Job: the running surface of a bin in which battery cells roll forward by themselves and line up in one row.

Interfaces, from the bin's lower front corner:
- The front wall's rear face is 3 mm back. The rear wall's inner face is 354 mm back.
- The top surface starts 3 mm up at the front wall and rises to the rear at 4.5 degrees.
- The side walls are 66.2 mm apart inside and 69.2 mm outside. Each has four slots, 20.2 mm long and 3.2 mm high, centred 45, 135, 225 and 315 mm along the slope from the front wall. Nothing may stand out past the outer faces.

Cells are 18.4 mm in diameter, 65 mm long and 47 g each, and at least 15 must fit. They must meet no ledge or gap. 660 floors are needed a year. All walls are of black acetal.

To weld to the walls the floor has to be acetal too, which also lets the cells run easily. I laser-cut it from 3 mm sheet.

Its length comes from the slope. The walls are 351 mm apart. A tilted plate with square ends, 351.8 mm long, takes 351.8 × cos 4.5° + 3 × sin 4.5° = 350.95 mm, so it just fits. Nineteen cells take 19 × 18.4 = 349.6 mm, four more than asked.

Between the sides the plate is 66.2 mm wide. At four places it widens to 69.2 mm, forming tabs 20 mm long that end flush with the outer faces. They leave 0.1 mm all round in the slots. They set the slope without a jig, and the weld is made on them from outside, where no bead can stand in the lane. The bead is then trimmed flush, so that nothing stands out past the outer faces. A full row weighs 0.9 kg, which the eight tabs carry easily.

The model, in build123d:

```python
"""Bin floor, drawn flat, not at its slope of 4.5 degrees.

The origin is the middle of the front end, at half thickness: y runs up the slope, and the running surface is at z = 1.5.
"""

from build123d import *

BIN_W = 69.2
BIN_SIDE_T = 1.5
BIN_T = 3
BIN_FLOOR_L = 351.8
BIN_TAB, BIN_TAB_VS = 20, [45 + 90 * k for k in range(4)]


def span(a0, a1, b0, b1, r=0, mode=Mode.ADD):
    """A rectangle between limits."""
    with Locations(((a0 + a1) / 2, (b0 + b1) / 2)):
        RectangleRounded(abs(a1 - a0), abs(b1 - b0), r, mode=mode) if r else Rectangle(abs(a1 - a0), abs(b1 - b0), mode=mode)


with BuildPart() as floor:
    with BuildSketch():
        span(BIN_SIDE_T - BIN_W / 2, BIN_W / 2 - BIN_SIDE_T, 0, BIN_FLOOR_L)
        with Locations([(0, v) for v in BIN_TAB_VS]):
            Rectangle(BIN_W, BIN_TAB)
    extrude(amount=BIN_T / 2, both=True)

result = floor.part
```
